Vacuum for a router table comes up from the base and enters a hollow beam under the table top. This part is the beam's inlet.

- Datum: the beam's underside, on the axis of its 50 mm inlet hole.
- A fixed pipe of 76.2 outside diameter comes up on the same axis and ends 112.75 below the datum.
- A rubber suction hose of 76.2 bore bridges the two. It needs 30 of grip on each, with a worm-drive clamp.
- The table frame, with this part on it, is lowered into place over the fixed pipe, and the two must not touch.
- Flow: 250 m³/h.
- Needed: 60 a year.

The hose fixes the outside diameter at 76.2, the same as the pipe below, so one hose size fits both ends. I saw the piece from 76.2 x 3.175 steel tube and weld it round the inlet hole. The wall is stiff enough for a worm-drive clamp and thick enough to weld to the beam without burning through.

The bore is 69.85, so 250 m³/h passes at 18 m/s. The 50 mm hole above it is the narrower place, at 35 m/s.

Length is the one real choice. At 90 mm the stub ends 22.75 above the fixed pipe, so the frame can be set down without the two meeting, and the hose has only a short gap to bridge. The hose grips the lowest 30, which leaves 60 above it for the weld and for a screwdriver on the clamp.

CAD program (OpenSCAD, mm):

```openscad
// Plenum stub. z = 0 is its lower end, in the hose; the beam's underside lies at z = 90.

$fn = 192;

eps = 0.01;

// vacuum pipe
pipe = 76.2;
pipe_wall = 3.175;

plenum_stub_l = 90;

// Any plain ring or length of round tube, from z = 0 up.
module sleeve(outside, bore, length) {
    difference() {
        cylinder(d = outside, h = length);
        translate([0, 0, -eps])
            cylinder(d = bore, h = length + 2 * eps);
    }
}

sleeve(pipe, pipe - 2 * pipe_wall, plenum_stub_l);
```
